Background: each leg of a parallel positioner ends in a bought ball joint. This part holds the joint out from the leg's last slide. The yearly need is 12.

From the ball's centre, along the leg's axis:
- The joint's housing is 30 mm across and reaches 16 mm back. Its 42 mm flange seats in the plane of the ball's centre and has four M3 clearance holes on a 36 mm circle.
- The leg offers a 16 mm round spigot, 8 mm long, its end face 65 mm back, with an M6 thread through it and through the 5 mm plate on which it stands, 13 mm in all.
- Across the axis, in the direction of the last slide, a fixed column leaves 23.7 mm from the centreline. Square to that there is more room.
- A collision can push the ball sideways with 212 N.
- No play is allowed at either end.

Both ends must share one axis, so this is a turned part in 6061-T6. The ball joint's bore is 30 H7 and 16.5 mm deep; the far end has a 16 mm pilot recess, 2 mm deep.

The M3 threads lie on a 36 mm circle and need metal outside them, so the head starts as a 54 mm round. At 27 mm radius it would strike the column. Four flats bring it to 42 mm, 21 mm from the centreline, and the threads go into the corners that remain.

Behind the 32 mm long head the shank is 32 mm across. One M6 × 45 screw, put in through the empty bore and seated 30 mm deep, reaches 10 mm into the 13 mm of thread. The side load tips the joint over the spigot's 8 mm radius: 212 × 65 / 8 = 1.7 kN, well within an M6. The ball joint then covers the screw.

CAD program (CadQuery, mm):

```python
"""Socket."""

import math
import cadquery as cq

PITCH = {3: 0.5, 4: 0.7, 5: 0.8, 6: 1, 8: 1.25}
TAP_DRILL = {3: 2.5, 4: 3.3, 5: 4.2, 6: 5, 8: 6.8}
CLEARANCE = {3: 3.4, 4: 4.5, 5: 5.5, 6: 6.6, 8: 9}
COUNTERBORE = {3: 6, 4: 7.5, 5: 9.5, 6: 11, 8: 14}
LEAD_IN = 0.4
NECK_D = 16
RACE_D = 30
RACE_L = 16
RACE_PCD = 36
SOCKET_W, SOCKET_ROUND, SOCKET_HEAD, SOCKET_SHANK, SOCKET_END, SHANK_CHAMFER = 42, 54, 32, 32, 67, 2
SOCKET_BORE_L = RACE_L + 0.5
SOCKET_SCREW_SEAT, PILOT = 30, 2


def tapped(places, m, depth):
    """Tapped holes; blind ones are drilled three pitches deeper."""
    return places.cboreHole(TAP_DRILL[m], m, depth, depth + math.ceil(3 * PITCH[m]))


head = (
    cq.Workplane("XY")
    .rect(SOCKET_W, SOCKET_W)
    .extrude(-SOCKET_HEAD)
    .intersect(cq.Workplane("XY").circle(SOCKET_ROUND / 2).extrude(-SOCKET_HEAD))
)
shank = (
    cq.Workplane("XY")
    .workplane(offset=-SOCKET_HEAD)
    .circle(SOCKET_SHANK / 2)
    .extrude(SOCKET_HEAD - SOCKET_END)
    .faces("<Z")
    .edges()
    .chamfer(SHANK_CHAMFER)
)
socket = head.union(shank)

# H7 for the ball joint's housing
socket = socket.faces(">Z").workplane(origin=(0, 0, 0)).hole(RACE_D, SOCKET_BORE_L)
socket = socket.faces(">Z").edges(cq.selectors.RadiusNthSelector(0)).chamfer(LEAD_IN)

socket = (
    socket.faces(">Z")
    .workplane(origin=(0, 0, 0))
    .cboreHole(CLEARANCE[6], COUNTERBORE[6], SOCKET_SCREW_SEAT)
)

socket = socket.faces("<Z").workplane(origin=(0, 0, -SOCKET_END)).hole(NECK_D, PILOT)
socket = socket.faces("<Z").edges(cq.selectors.RadiusNthSelector(0)).chamfer(LEAD_IN)

race_bolts = (
    socket.faces(">Z")
    .workplane(origin=(0, 0, 0))
    .polarArray(RACE_PCD / 2, 45, 360, 4)
)
socket = tapped(race_bolts, 3, 8.5)

result = socket
```
